- Carries the tilt sensor by which a concrete screed keeps itself level.
- Datum: the sensor's seat, a level plane, where it meets the upright front wall of an aluminium box.
- Sensor: 150 g, 78 by 38 mm at its foot, centred 30 mm out from the wall, on two M5 screws 64 mm apart across.
- Wall: two M5 threads, 50 mm apart across, 20 mm below the seat.
- When fitted, the sensor must turn at least 2.5 degrees about the machine's lengthwise axis, to be zeroed.
- Vibration at 70 Hz must not be magnified.
- Room: 40 mm below the seat, 80 mm out from the wall, 50 mm to each side.
- Under a hood, but damp.
- 200 a year.

A shelf with one leg down the wall does the job: one sheet, one bend. I use 3 mm 5052, which bends well and sits on the aluminium box without rusting.

The shelf is 84 mm wide and reaches 52 mm out, just past the sensor's foot. The leg is 34 mm high and stays inside the 40 mm below the seat.

For vibration, the sensor sits 30 mm from the wall, and the leg can flex down to its screws, 20 mm below. Together they give about 490 N/mm, so with 150 g it resonates near 290 Hz, far above 70 Hz.

Zeroing is done at the wall. The leg has two upright slots that allow 1.5 mm up and down. With one screw high and the other low, the bracket turns by 3 mm in 50, or 3.4 degrees. The sensor's own holes stay plain and round, at 5.5 mm.

The model, in CadQuery:

```python
"""Sensor bracket."""

import cadquery as cq

CLEAR = {3: 3.4, 4: 4.5, 5: 5.5, 6: 6.6, 8: 9, 10: 11, 12: 13.5, 16: 16.5}  # clearance holes
SENSOR_X, SENSOR_Z, SENSOR_PITCH, SENSOR_BRACKET_T = 180, 600, 64, 3

SENSOR_BRACKET_SCREWS = [(SENSOR_X + k * 25, SENSOR_Z - 20) for k in (-1, 1)]

bracket = (
    cq.Workplane("YZ")
    .polyline(
        [
            (0, -34),
            (0, 0),
            (-52, 0),
            (-52, -SENSOR_BRACKET_T),
            (-SENSOR_BRACKET_T, -SENSOR_BRACKET_T),
            (-SENSOR_BRACKET_T, -34),
        ]
    )
    .close()
    .extrude(42, both=True)
    .edges(cq.selectors.NearestToPointSelector((0, 0, 0)))
    .fillet(2 * SENSOR_BRACKET_T)
    .edges(cq.selectors.NearestToPointSelector((0, -SENSOR_BRACKET_T, -SENSOR_BRACKET_T)))
    .fillet(SENSOR_BRACKET_T)
)
bracket = (
    bracket.copyWorkplane(cq.Workplane("XY"))
    .pushPoints([(k * SENSOR_PITCH / 2, -30) for k in (-1, 1)])
    .hole(CLEAR[5], SENSOR_BRACKET_T)
)
bracket = (
    bracket.copyWorkplane(cq.Workplane("XZ"))
    .pushPoints([(x - SENSOR_X, z - SENSOR_Z) for x, z in SENSOR_BRACKET_SCREWS])
    .slot2D(3 + CLEAR[5], CLEAR[5], 90)  # to zero the sensor
    .cutBlind(SENSOR_BRACKET_T)
)

result = bracket
```
